- Sends the side light of ten LEDs forward through a diffusing lens, and keeps lens, LED board and heat plate in line.
- Datum: centre of the LED board's upper face, z up.
- LEDs: (±17.5, ±7.5), (±28, ±7.5) and (±5.25, 0).
- Below: board 0.8, tape 0.1 and plate 0.91 mm thick, with 2 mm holes at (-23, 14) and (23, -14).
- Above: a 1.5 mm polycarbonate lens, underside at z 5, held down round its edge. It has notches 3.4 x 1.5 mm at (±24, ±17.05).
- The stack must not rattle, though its height may vary by 0.3 mm either way.
- Room: 69.8 x 35.8 mm, waisted to 24.8 mm at the middle.
- About 80 °C at the board; 50,000 a year.

White polycarbonate reflects without plating and stands 80 °C, so one moulding does the whole job. Each LED gets a cup that opens from 5.4 to 8 mm over 4.7 mm of height. The taper throws side light forward and lets the polished steel out. Cup walls and top plate are 1.1 and 1.2 mm, close enough to cool evenly.

Two 1.6 mm pegs reach down 1.81 mm, through board and plate, and end flush with the plate's underside. Four lugs, 3 x 1.2 mm, stand up into the lens's notches.

Against rattle I add two pips at x ±22.75, between the cups. The top face is at z 4.7 and the pips are 0.6 mm high, so they lift the lens 0.3 mm. The bowed lens then works as a leaf spring and presses the stack together through the tolerance.

CAD program (FreeCAD, mm):

```python
"""Reflector."""

import math

import FreeCAD as App
import Part
from FreeCAD import Vector

RIB = 1.2
DRAFT = 0.5
PLAY = 0.2
FLANK_Y = 20
WAIST_OUT = 15.5
WAIST_IN = 10
WAIST_Y = 14.5
NOTCH_X = 37
LENS_Z, LENS_T = 24.5, 1.5
LUG, LUG_SIZE = (24, 17.05), (3, RIB)
PIP_X, PIP_D, BOW = 22.75, 2, 0.3
REFLECTOR_H, CUP_MOUTH, CUP_THROAT, LED_BOARD_T, BOND, PLATE_T = 4.7, 4, 2.7, 0.8, 0.1, 0.91
REFLECTOR_Z = LENS_Z - BOW - REFLECTOR_H
LED_BOARD_Z = REFLECTOR_Z - LED_BOARD_T
PLATE_Z = LED_BOARD_Z - BOND - PLATE_T
LEDS = [(x, y) for x in (-28, -17.5, 17.5, 28) for y in (-7.5, 7.5)] + [(-5.25, 0), (5.25, 0)]
PEGS = [(-23, 14), (23, -14)]
PEG_HOLE = 2


def normals(outline):
    """The inward normals of the edges before and after each corner of a clockwise outline."""
    edges = [b - a for a, b in zip(outline, outline[1:] + outline[:1])]
    after = [Vector(e.y, -e.x, 0).normalize() for e in edges]
    return list(zip(after[-1:] + after[:-1], after))


def section(outline, radius, by, z):
    """A wire at height z: the outline with rounded corners, then moved in."""
    arcs = []
    for corner, (n, m) in zip(outline, normals(outline)):
        r = radius if n.cross(m).z < 0 else -radius  # negative in a hollow corner
        centre = corner + (n + m) * (r / (1 + n.dot(m))) + Vector(0, 0, z)
        middle = (n + m).normalize()
        arcs.append(Part.Arc(*[centre - v * (r - by) for v in (n, middle, m)]))
    edges = []
    for arc, following in zip(arcs, arcs[1:] + arcs[:1]):
        edges.append(arc.toShape())
        edges.append(Part.LineSegment(arc.EndPoint, following.StartPoint).toShape())
    return Part.Wire(edges)


def prism(outline, height, radius):
    """Extrudes an outline with rounded corners; its walls lean in by DRAFT."""
    bottom = section(outline, radius, 0, 0)
    top = section(outline, radius, lean(height, DRAFT), height)
    return Part.makeLoft([bottom, top], True, True)


def cones(places, r_bottom, r_top, height, z=0):
    return [Part.makeCone(r_bottom, r_top, height, Vector(x, y, z)) for x, y in places]


def lean(height, angle):
    return height * math.tan(math.radians(angle))


def fourfold(quarter):
    """A whole outline from its corners in the first quadrant, given clockwise."""
    half = quarter + [(x, -y) for x, y in reversed(quarter)]
    return half + [(-x, -y) for x, y in half]


def inset(outline, by):
    return [
        corner + (n + m) * (by / (1 + n.dot(m)))
        for corner, (n, m) in zip(outline, normals(outline))
    ]


WAIST = [(WAIST_IN, WAIST_Y), (WAIST_OUT, FLANK_Y)]
FLANKS = fourfold([*WAIST, (NOTCH_X - 7, FLANK_Y), (NOTCH_X, FLANK_Y - 7)])
LENS_SEAT = inset([Vector(x, y, 0) for x, y in FLANKS], 2.1)
LENS = inset(LENS_SEAT, PLAY)
LUGS = fourfold([LUG])

reflector = prism(LENS, REFLECTOR_H, 1).cut(prism(inset(LENS, RIB), REFLECTOR_H - RIB, 0.5))

reflector = reflector.fuse(cones(LEDS, CUP_THROAT + 1.1, CUP_MOUTH + 1.1, REFLECTOR_H))
reflector = reflector.cut(cones(LEDS, CUP_THROAT, CUP_MOUTH, REFLECTOR_H))

lugs = [
    Part.makeBox(
        *LUG_SIZE,
        LENS_T - PLAY,
        Vector(x - LUG_SIZE[0] / 2, y - LUG_SIZE[1] / 2, REFLECTOR_H),
    )
    for x, y in LUGS
]
pips = cones(
    [(-PIP_X, 0), (PIP_X, 0)], PIP_D / 2, PIP_D / 2 - lean(2 * BOW, 30), 2 * BOW, REFLECTOR_H
)

boss_r = (PEG_HOLE + 0.6) / 2
boss_h = REFLECTOR_H - RIB
bosses = cones(PEGS, boss_r, boss_r + lean(boss_h, DRAFT), boss_h)
pegs = [
    Part.makeCylinder(
        PEG_HOLE / 2 - PLAY, REFLECTOR_Z - PLATE_Z, Vector(x, y, PLATE_Z - REFLECTOR_Z)
    )
    for x, y in PEGS
]

result = reflector.fuse(lugs + pips + bosses + pegs).removeSplitter()
Part.show(result)
```
